The lower front cover of a switchboard breaker comes in two halves, which are pushed on from the front over the mechanism's front plate, and something on that plate should keep either half from sliding past the middle until the screws are in. The plate's flat roof is 30 mm deep from front to back; the cover, 1.5 mm thick, comes to rest with its front face 24 mm behind the roof's front edge, the upper edge of its opening passes 3 mm above the roof, and where the halves meet, that edge has a notch 8 mm wide, half in each, that goes up to 11 mm above the roof. The part belongs to a mild steel sheet plate that is zinc-plated afterwards, bears only the push of a hand, and is needed 1,000 times a year.

Hardly any force acts here, so the simplest piece will do: a length of 5 mm bright mild steel bar, faced and chamfered at both ends. S235 welds readily to the roof of the front plate, and the two are then plated together.

The diameter follows from the notch. Lying on the roof, the pin reaches 5 mm up, which is 2 mm past the opening's edge and into the notch. A 3 mm pin would only come level with that edge and guide nothing. In the 8 mm notch it leaves 1.5 mm on each side, so neither half can slide further than that past its place, and neither jams.

At 27 mm long, the pin starts 21 mm in front of the cover's seat and ends at the roof's rear edge. It therefore keeps each half on its own side over the last part of its way, and also once it is home.

The part in CadQuery (millimetres):

```python
"""Guide pin."""

import cadquery as cq

d, length = 5, 27
lead = 0.4

# with a lead-in at both ends
result = (
    cq.Workplane("XY")
    .circle(d / 2)
    .extrude(length)
    .faces("<Z or >Z")
    .edges()
    .chamfer(lead)
)
```
